The idler wheel of a band saw sits on a slide that is drawn along the bow to tighten the band; two of these pieces, one at each side, hold that slide on the bow's milled pad and keep it in line. From the slide's centreline and the pad's top, the slide is 26 mm wide in a 26.6 mm opening and stands 10 mm high, each flank has a groove 5.1 mm high that starts 0.05 mm below the pad's top and has its floor at 8.95 mm, the slide's 78 mm length sweeps 91 mm in all, and the pad is about 105 mm long and reaches 27.7 mm to each side. Its four M6 threads lie 20 mm from the centreline and 37 mm either side of the pad's middle. The band pulls with 1600 N, 25 mm from the tension screw's line, which tips the slide with 40 N·m; the place is dry and dusty, and 4,000 are needed yearly.

Bright drawn flat bar, 18 x 5 mm to h11, already has the thickness and the straight edge that the groove needs. The S235 strip is only sawn to length, drilled in a jig, tumbled and blackened.

- **Guiding:** it lies on the pad and reaches 4 mm into the groove. Its inner edge stands 9 mm from the centreline, 0.05 mm off the groove's floor, so the strip guides the slide and the opening, with 0.3 mm a side, does not. The screw holes let the strip shift 0.3 mm each way, so a 0.05 mm foil lies on each groove's floor until all four screws are tight, and is then drawn out endways. While the first strip is pressed home and tightened, a 0.3 mm feeler along the opening's other side keeps the slide in the middle; it is lifted out before the second strip goes on.
- **Length:** 102 mm supports the slide over its whole 91 mm sweep.
- **Load:** tipping gives 40,000/78 = 513 N at each end of the slide, or 256 N a strip. Prying over the outer edge, one M6 screw feels 256 x 16/7 = 585 N, which is little for it.
- **Holes:** two of 6.6 mm, 11 mm from the inner edge, keep a 12 mm washer 1 mm clear of the slide. They lie 37 mm either side of the middle, so the same strip, turned round, fits the other side.

CAD program (FreeCAD, mm):

```python
"""Slide strip."""

import FreeCAD as App
import Part
from FreeCAD import Vector

Z = Vector(0, 0, 1)
STRIP_T = 5
STRIP_X = (-54, 48)
STRIP_Y = (9, 27)
STRIP_BOLT_X = (-40, 34)
STRIP_BOLT_Y = 20
CLEAR = {3: 3.4, 4: 4.5, 5: 5.5, 6: 6.6, 8: 9, 10: 11}

middle = sum(STRIP_X) / 2
strip = Part.makeBox(
    STRIP_X[1] - STRIP_X[0],
    STRIP_Y[1] - STRIP_Y[0],
    STRIP_T,
    Vector(STRIP_X[0] - middle, STRIP_Y[0], 0),
)
for x in STRIP_BOLT_X:
    strip = strip.cut(Part.makeCylinder(CLEAR[6] / 2, STRIP_T, Vector(x - middle, STRIP_BOLT_Y, 0), Z))

result = strip
Part.show(result)
```
